This gear sits on a servo motor's shaft and drives the first stage of a robot's turntable, both ways, at up to 2,950 rpm and in grease. It meshes with a hardened spur gear of 77 teeth, module 3 and 20° at 150 mm centres, whose teeth run from 3 to 33 mm beyond the shaft's shoulder; the shaft is 35 mm thick and ends 35 mm beyond that shoulder, with a key 10 mm wide and 28 long with round ends, and an end washer clamps the gear against the shoulder. The highest torque is 72 N m, when the motor's brake drops, and the maker builds 300 robots a year.

Centres of 150 mm at module 3 make 100 teeth in all, so this gear has 23. It is 36 mm wide: it covers the mating teeth with 3 mm to spare at each end, and stands 1 mm past the shaft's end, so that the washer presses on the gear and not on the shaft.

At 72 N m the teeth carry 72 / 0.0345 = 2.1 kN, which is modest. Wear over millions of reversals matters more, so the steel is 16MnCr5, hobbed and then case-hardened. The bore is ground after hardening, because heat distorts it and the teeth must run true to the shaft.

The keyway is 3.3 mm deep and leaves 9 mm of metal under the tooth roots. The key's straight 18 mm press on it with about 76 MPa. Each tooth is thinned by 0.15 mm for backlash, and the tips are chamfered 0.8 mm at both ends.

CAD program (CadQuery, mm):

```python
"""Main pinion."""

import math
import cadquery as cq

LEAD = 0.8  # lead-in chamfer
EASE = 0.4

# the main motor's shaft
SHAFT = 35
KEY_WIDTH, KEY_DEPTH = 10, 3.3  # depth in the hub (DIN 6885)

# the main pinion
MODULE, TEETH, WIDTH = 3, 23, 36
BACKLASH = 0.05  # of the module, on each wheel


def polar(radius, angle):
    return radius * math.cos(math.radians(angle)), radius * math.sin(math.radians(angle))


def gear_outline():
    """Involute teeth of 20 degrees, the first on +x."""
    pitch, pressure = MODULE * TEETH / 2, math.radians(20)
    base, root, tip = pitch * math.cos(pressure), pitch - 1.25 * MODULE, pitch + MODULE

    def involute(angle):
        return math.tan(angle) - angle

    def half(r):
        return math.degrees((math.pi / 2 - BACKLASH) / TEETH + involute(pressure) - involute(math.acos(min(base / r, 1))))

    middle, step = (2 * base + tip) / 3, 360 / TEETH
    teeth = cq.Workplane("XY").moveTo(*polar(root, -half(root)))
    for k in range(TEETH):
        at = k * step
        teeth = (
            teeth.lineTo(*polar(base, at - half(base)))
            .threePointArc(polar(middle, at - half(middle)), polar(tip, at - half(tip)))
            .threePointArc(polar(tip, at), polar(tip, at + half(tip)))
            .threePointArc(polar(middle, at + half(middle)), polar(base, at + half(base)))
            .lineTo(*polar(root, at + half(root)))
            .threePointArc(polar(root, at + step / 2), polar(root, at + step - half(root)))
        )
    return teeth.close()


# The blank stands proud of the teeth, its chamfers reaching LEAD into their tips
proud = 1
blank = (
    cq.Workplane("XY")
    .circle(MODULE * TEETH / 2 + MODULE + proud)
    .extrude(WIDTH)
    .edges("%CIRCLE")
    .chamfer(LEAD + proud)
    .faces(">Z")
    .workplane()
    .hole(SHAFT)
    .edges(cq.selectors.RadiusNthSelector(0))
    .chamfer(EASE)
)

keyway = cq.Workplane("XY").box(SHAFT / 2 + KEY_DEPTH, KEY_WIDTH, WIDTH, centered=(False, True, False))

result = gear_outline().extrude(WIDTH).intersect(blank).cut(keyway)
```
